Behind a welding robot's base, this enclosure takes in the cabinet's supply and passes on 12 motor leads and an earth wire, to IP54. Measured from the robot's vertical axis and the floor, it hangs on a post whose face is 222 mm back, with M6 threads 42 mm either side of centre at heights 74 and 104. A drum 434 mm across stands in front; a notch in it, 126 mm wide and open up to 200 mm, lets the leads through, with plugs up to 26 mm across already fitted. Inside sits a circuit board of 170 x 100 mm, whose connectors are pushed on by hand. A flat lid at the rear, its outer face 281 mm back, carries a power connector with a 112 x 35 mm cut-out. The data connector, with an M20 thread, should stay apart from the motor leads. A disc turns above 397 mm. Volume: 400 a year.

The box needs a sealed rim, many threads at different depths and a front that closes on a round drum. Bent sheet would need brackets and welded seams for that, so I sand-cast it in A356, with 1.5° of draft.

The main body is 290 x 270 mm. Its floor is 7 mm thick at the milled seat, where four M6 pass into the post. An opening of 112 x 66 mm fits within the drum's notch and lets the plugs through one by one; threads round it hold a split entry frame. A skirt runs forward and ends 1.5 mm from the drum, and about 3 mm from it at the outer corners.

The rear rim is milled flat for the lid's gasket, with seven M5 and two M4 threads round it. Six bosses carry the board, four at its corners and two near its connectors, where the push comes.

A pod on one side, hollowed by its own core, holds the data connector. An 18 mm passage joins it to the main room, so the data lead stays clear of the motor leads.

Two more faces have to seal to IP54: the pod's rim and the floor under the entry frame. Sand-cast faces of this size can be 0.5 mm or more out of flat, which is all that the pod's gasket is squeezed. So both are cast with 2.5 mm more metal, which is milled off flat at 262 mm back for the rim and 229 mm for the floor. Beside the pod the cutter stays 1 mm off the main body's wall, and the pod's lid ends 1 mm short of the ledge that this leaves.

CAD program (FreeCAD, mm):

```python
"""Connection box."""

import math
import FreeCAD as App
import Part
from FreeCAD import Vector

UP = Vector(0, 0, 1)
REAR = Vector(1, 0, 0)
NEAR = Vector(0, -1, 0)
ORIGIN = Vector(0, 0, 0)
PITCH = {3: 0.5, 4: 0.7, 5: 0.8}
CLEAR = {6: 6.6}  # ISO 273, medium
STOCK = 3
DRAFT = 1.5
RING_SQUEEZE = 0.2
DRILL_POINT = 140


def rectangle(u0, u1, v0, v1, r):
    """Outlines are rectangles in (y, z) with rounded corners."""
    return u0, u1, v0, v1, r


WASHER = 1
DRUM_R = 217
DRUM_TOP = 393
BOX_BACK, BOX_FRONT, BOX_WALL, BOX_OUTLINE = 222, 277, 5, rectangle(-145, 145, 52, 322, 10)
GASKET = 1.5
GASKET_SQUEEZE = 0.5
LID_GASKET = 3
BOX_RIM, RIM_STOCK = BOX_FRONT - LID_GASKET * (1 - RING_SQUEEZE), 2.5
BOARD_Z = 255
BOARD_BOSS = 236
BOARD_HOLES = [(u, v) for u in (-79, 79) for v in (-44, 44)] + [(-36, -32), (30, -32)]  # the last two bear the push of the plugs
LID_THICKNESS = 4
DATA_SOCKET_AT = (-174, 155)
POD_OUTLINE, POD_FRONT, POD_RIM = rectangle(-203, -140, 105, 265, 4), 190, 262
POD_ROOM = rectangle(-195, -153, 123, 247, 6)
POD_WAY_AT = Vector(239, -136, DATA_SOCKET_AT[1])
POD_WAY = 18
POD_LID_X = POD_RIM + GASKET - GASKET_SQUEEZE
# Screwed joints: size, length, grip and the points where the heads bear; the thread begins one grip below
POD_BOLTS = (4, 12, POD_LID_X + LID_THICKNESS - POD_RIM, [Vector(POD_LID_X + LID_THICKNESS, y, z) for y in (-192, -156) for z in (114, 256)])
HARNESS_WAY = rectangle(-56, 56, 128, 194, 16)
ENTRY_THICKNESS = 5
ENTRY_SEAT = rectangle(-74, 74, 119, 202, 7)  # like the pod's rim, cast with RIM_STOCK on it and milled flat to seal
ENTRY_BOLTS = (4, 10, ENTRY_THICKNESS, [Vector(BOX_BACK + 7 + ENTRY_THICKNESS, y, z) for y in (-65, 65) for z in (130, 191)])
BOX_EARTH = (5, 8, WASHER, [Vector(241, 110, 92)])
BOX_BOLTS = (6, 20, 7, [Vector(BOX_BACK + 7, y, z) for y in (-42, 42) for z in (74, 104)])
LID_BOLTS = (5, 16, LID_THICKNESS, [Vector(BOX_FRONT + LID_THICKNESS, y, z) for y, z in [(y, z) for y in (-134, 134) for z in (63, 187, 311)] + [(0, 63)]])
LID_TOP_BOLTS = (4, 16, LID_THICKNESS, [Vector(BOX_FRONT + LID_THICKNESS, y, 313) for y in (-45, 45)])


def mouths(bolts):
    size, length, grip, at = bolts
    return [p - REAR * grip for p in at]


def sketch(shape, x):
    """The wire of an outline, square to the x axis."""
    u0, u1, v0, v1, r = shape
    k = r * (1 - math.sqrt(0.5))
    corners = [
        [(u0, v0 + r), (u0 + k, v0 + k), (u0 + r, v0)],
        [(u1 - r, v0), (u1 - k, v0 + k), (u1, v0 + r)],
        [(u1, v1 - r), (u1 - k, v1 - k), (u1 - r, v1)],
        [(u0 + r, v1), (u0 + k, v1 - k), (u0, v1 - r)],
    ]
    corners = [[Vector(x, u, v) for u, v in corner] for corner in corners]
    edges = []
    for corner, following in zip(corners, corners[1:] + corners[:1]):
        edges.append(Part.Arc(*corner).toShape())
        edges.append(Part.LineSegment(corner[-1], following[0]).toShape())
    return Part.Wire(edges)


def inset(shape, by):
    """The same shape, smaller by so much all round."""
    u0, u1, v0, v1, r = shape
    return rectangle(u0 + by, u1 - by, v0 + by, v1 - by, max(r - by, 0.3 * r))


def pad(shape, start, end):
    return Part.Face(sketch(shape, start)).extrude(REAR * (end - start))


def drafted(shape, start, end, angle=DRAFT):
    """An outline that gets smaller from one x to the other."""
    lean = abs(end - start) * math.tan(math.radians(angle))
    return Part.makeLoft([sketch(shape, start), sketch(inset(shape, lean), end)], True, True)


def boss(diameter, start, end, y, z):
    """A round boss that gets smaller towards the rear."""
    lean = (end - start) * math.tan(math.radians(DRAFT))
    return Part.makeCone(diameter / 2, diameter / 2 - lean, end - start, Vector(start, y, z), REAR)


def tap_drill(size):
    return round(size - PITCH[size] + 0.01, 1)


def tapped(size, at, depth):
    """A threaded hole with its core drilled three pitches deeper."""
    r, core = size / 2, tap_drill(size) / 2
    low = -depth
    end = low - 3 * PITCH[size]
    tip = end - core / math.tan(math.radians(DRILL_POINT / 2))
    profile = [(0, 0), (0, tip), (core, end), (core, low), (r, low), (r, 0), (0, 0)]
    wire = Part.makePolygon([at + Vector(height, radius, 0) for radius, height in profile])
    return Part.Face(wire).revolve(at, REAR, 360)


def taps(bolts, depth=None):
    size, length, grip, at = bolts
    if depth is None:
        depth = math.ceil(length - grip + 2 * PITCH[size])
    return [tapped(size, p, depth) for p in mouths(bolts)]


def box_casting():
    back, rim = BOX_BACK + 1, BOX_RIM + RIM_STOCK
    box = drafted(BOX_OUTLINE, back, rim).fuse([
        drafted(BOX_OUTLINE, back, back - 56),  # skirt that closes on the drum
        drafted(POD_OUTLINE, back, POD_RIM + RIM_STOCK),
        drafted(POD_OUTLINE, back, POD_FRONT),
    ]).removeSplitter()
    box = box.cut(drafted(inset(BOX_OUTLINE, BOX_WALL + 1.5), rim, back + 6))
    box = box.cut(drafted(inset(BOX_OUTLINE, BOX_WALL + 1.5), back - 56, back))
    box = box.cut(Part.makeCylinder(DRUM_R + 1.5, DRUM_TOP, ORIGIN, UP))

    bosses = [drafted(rectangle(-56, 56, 64, 116, 6), back, back - STOCK)]
    for p in LID_BOLTS[3]:
        bosses.append(boss(19, back + 2, rim, p.y, p.z))
    for p in LID_TOP_BOLTS[3]:
        bosses.append(drafted(rectangle(p.y - 7, p.y + 7, p.z - 6.5, p.z + 7, 5), back + 2, rim))
    for u, v in BOARD_HOLES:
        bosses.append(boss(11, back + 2, BOARD_BOSS, u, BOARD_Z + v))
    for p in mouths(BOX_EARTH):
        bosses.append(boss(13, back + 2, p.x, p.y, p.z))
    bosses.append(drafted(ENTRY_SEAT, back + 2, back + 6 + RIM_STOCK))
    box = box.fuse(bosses).removeSplitter()
    return box.cut(drafted(HARNESS_WAY, back + 7 + RIM_STOCK, back - 1, 4))


def pod_room():
    room = drafted(POD_ROOM, POD_RIM + RIM_STOCK, POD_FRONT + BOX_WALL + 1, 1)
    return room.fuse(Part.makeCylinder(POD_WAY / 2, 25, POD_WAY_AT, NEAR))


box = box_casting().cut(pod_room())

# Milled faces
for milled in (
    pad(rectangle(-149, 149, 48, 326, 12), BOX_RIM, BOX_RIM + STOCK + 0.1),  # rim
    pad(rectangle(-207, -145, 93, 277, 12), POD_RIM, POD_RIM + STOCK + 0.1),  # pod rim, stays 1 off the main body's wall
    pad(rectangle(-76, 76, 117, 204, 9), BOX_BACK + 7, BOX_BACK + 7 + STOCK + 0.1),  # entry frame seat
    pad(rectangle(-60, 60, 38, 124, 10), BOX_BACK, BOX_BACK - 13.1),  # seat on the base
):
    box = box.cut(milled)
box = box.removeSplitter()

# Screw holes
holes = taps(LID_TOP_BOLTS) + taps(LID_BOLTS) + taps(POD_BOLTS) + taps(BOX_EARTH) + taps(ENTRY_BOLTS, 8)
holes += [tapped(3, Vector(BOARD_BOSS, u, BOARD_Z + v), 8) for u, v in BOARD_HOLES]  # standoffs
holes += [Part.makeCylinder(CLEAR[6] / 2, 8, p, REAR) for p in mouths(BOX_BOLTS)]  # box screws
box = box.cut(holes)

result = box.removeSplitter()
Part.show(result)
```
